On a toddler's sorting toy, this upright peg takes four triangular blocks and refuses the others. Heights are from the deck.

- Its own blocks are 12 mm thick. Their hole is an equilateral triangle with an inscribed radius of 6.1 mm and 1.5 mm corners, and paint takes 0.06 mm a side.
- These must not pass over it: a round bore of 18.5 mm, a 17 mm square hole, and a regular pentagon hole with an inscribed radius of 8.4 mm.
- The deck has a triangular recess, in line with the blocks, 16.5 mm deep, with an inscribed radius of 5.2 mm and 3 mm corners.
- It must stand a 90 N pull at its tip in any direction.
- 20,000 are needed each year.

Four blocks make 48 mm, so the peg stands 50 mm high. Its inscribed radius is 5.7 mm, which leaves 0.4 mm a side before finishing, enough for a toddler to drop a block on.

With 1.2 mm corners the peg spans a 20.4 mm circle, too wide for the round bore. The smallest square it could pass is 17.46 mm, so the 17 mm hole stops as well. A 1 mm radius at the tip helps the right block start.

The peg is beech with upright grain, sawn from moulded triangular strip. A tenon 16 mm long is routed on its foot, 0.05 mm a side smaller than the recess, and glued. The tenon's shape sets the peg's angle, and the narrow shoulder round it seats on the deck. A 90 N sideways pull gives 4.5 N m, or about 27 MPa in the tenon, well within beech. A 0.5 mm chamfer leads it in.

The part in OpenSCAD (millimetres):

```openscad
// Triangle peg.

$fn = 96;

GLUE_PLAY = 0.1;
BLOCK_T = 12;
PEG_PLAY = 0.4;
PEG_CORNER_R = 1.2;
PEG_TIP_R = 1;
PEG_SPARE = 2;
SIDES = 3;
ANGLE = 30;
HOLE = 6.1;
COUNT = 4;
// a cornered peg's tenon has its shape, and so sets its angle
TENON_LONG = 16;
TENON_SHOULDER = 0.5;
MORTISE_CORNER_R = 3;
LEAD = 0.5;  // chamfer on what is pushed into a hole
eps = 0.01;

peg_high = COUNT * BLOCK_T + PEG_SPARE;
peg_size = HOLE - PEG_PLAY;
tenon_size = peg_size - TENON_SHOULDER - GLUE_PLAY / 2;
tenon_corner_r = MORTISE_CORNER_R - GLUE_PLAY / 2;

// Hulls a round post in every corner; size is from the axis to a flat.
module outline(size, corner_r) {
    hull()
        for (i = [0 : SIDES - 1])
            rotate(ANGLE + i * 360 / SIDES)
                translate([(size - corner_r) / cos(180 / SIDES), 0, 0])
                    children();
}

// Post with a rounded top edge.
module peg_post() {
    steps = $fn / 4;
    rotate_extrude()
        polygon(concat(
            [[0, 0], [PEG_CORNER_R, 0]],
            [for (i = [0 : steps])
                [PEG_CORNER_R - PEG_TIP_R + PEG_TIP_R * cos(90 * i / steps),
                 peg_high - PEG_TIP_R + PEG_TIP_R * sin(90 * i / steps)]],
            [[0, peg_high]]
        ));
}

// Post with a chamfered bottom edge, reaching eps into the peg.
module tenon_post() {
    translate([0, 0, -TENON_LONG])
        cylinder(h = LEAD, r1 = tenon_corner_r - LEAD, r2 = tenon_corner_r);
    translate([0, 0, -TENON_LONG + LEAD])
        cylinder(h = TENON_LONG - LEAD + eps, r = tenon_corner_r);
}

module peg() {
    outline(peg_size, PEG_CORNER_R) peg_post();
}

module tenon() {
    outline(tenon_size, tenon_corner_r) tenon_post();
}

union() {
    peg();
    tenon();
}
```
